Two joints of a robot each have a strain wave reducer, whose wave generator slides onto the motor shaft over a key. This plate ties the generator to the shaft lengthwise; the key carries the torque.

- Shaft end and generator hub lie flush in one plane. The shaft is Ø19 in one joint and Ø14 in the other.
- Shaft thread: M4 on the axis, 11 mm deep.
- Hub threads: three M3 on a 26 mm circle at 60°, 180° and 300°, 9 mm deep.
- In one joint the plate lies in a round recess of Ø36.
- Thrust along the shaft: about 250 N either way, an estimate.
- It runs in grease at up to 6,500 rpm.
- Quantity: 1,000 a year for both joints.

One plate serves both joints, because the screw pattern is the same and only the shaft differs. It is a flat disc turned from C45, with the three outer holes drilled in a jig so that it stays balanced.

Ø34 leaves 1 mm all round in the tighter joint's recess. It also keeps 2.3 mm of metal outside the M3 clearance holes.

The thickness is 3 mm. Under the M4 head the thrust shears 250/(π × 7 × 3) = 4 MPa. Bending between that head and the M3 screws counts for more: 250 × (13 − 3.5)/π = 756 N mm across a diameter, on a section of (34 − 4.5) × 3²/6 = 44 mm³, makes 17 MPa on average and some three times that, about 55 MPa, at the edge of the centre hole. C45 yields at about 300 MPa, so strength doesn't decide it. The thickness suits stock screws: an M3 × 10 keeps 7 mm in its 9 mm thread, and an M4 × 12 keeps 9 of 11. Blackening is enough in grease.

CAD program (CadQuery, mm):

```python
"""Wave washer plate."""

import cadquery as cq

CLEAR = {3: 3.4, 4: 4.5, 5: 5.5}
EDGE = 0.5  # lead-in chamfer
WAVE_WASHER_D = 34
WAVE_WASHER_T = 3

washer = (
    cq.Workplane("XY")
    .circle(WAVE_WASHER_D / 2)
    .circle(CLEAR[4] / 2)
    .extrude(WAVE_WASHER_T)
    .faces("<Z or >Z")
    .edges()
    .chamfer(EDGE)
    .faces(">Z")
    .workplane(origin=(0, 0, WAVE_WASHER_T))
    .polarArray(13, 60, 360, 3)
    .hole(CLEAR[3])
)

result = washer
```
